Two pairs of steel beams, 82.55 mm high, run side by side with a 76.2 mm gap between them in a glass lifter's frame. The part wanted here joins the pairs near each end of the frame, 40 pieces a year, so that they bend as one when the pane hangs upright. It then passes about 40 kN of shear lengthwise from one pair to the other. From the frame's middle, the beams end at 850 mm, and a 15.9 mm lock pin crosses the gap at 575 mm, at the beams' mid height. The frame is welded, then dipped in zinc, and used in rain.

A tube as wide as the gap gives two walls to carry the shear and needs no fitting. I saw 76.2 mm square S355 box section with a 4 mm wall to 275 mm. The shear in its upper and lower walls is 40,000 / (2 × 4 × 275) = 18 MPa, and the same length gives four long weld seams against the beams.

It stands 3 mm back from the beams' faces above and below, so the seams lie in a step and nothing stands proud of them. Both ends stay open for the zinc to run in and out. A 17 mm hole, 45 mm from the inner end, passes the lock pin with about 1 mm of play. It is drilled in line with the beams' own holes.

The model, in build123d:

```python
"""Beam spacer. x = 0 is its inner end, 530 mm from the frame's middle; SPACER_X and LOCK_X are measured from that middle."""

from build123d import *

GAP, SPACER_X, SPACER_L = 76.2, 530, 275
TUBE_WALL, TUBE_R = 4, 8
LOCK_X = 575
LOCK_HOLE = 17


def box_section(w, h, wall, r, plane):
    with BuildSketch(plane) as sketch:
        RectangleRounded(w, h, r)
        RectangleRounded(w - 2 * wall, h - 2 * wall, r - wall, mode=Mode.SUBTRACT)
    return sketch.sketch


def holes(spots, d, plane=Plane.XY, depth=None):
    """Holes of the piece in hand: right through, or from the plane inward to depth."""
    with Locations(*[plane.location * Pos(*s) for s in spots]):
        Hole(d / 2, depth) if depth is None else Cylinder(d / 2, depth, align=(Align.CENTER, Align.CENTER, Align.MAX), mode=Mode.SUBTRACT)


with BuildPart() as spacer:
    extrude(box_section(GAP, GAP, TUBE_WALL, TUBE_R, Plane.YZ), SPACER_L)
    holes([(LOCK_X - SPACER_X, 0)], LOCK_HOLE, Plane.XZ)

result = spacer.part
```
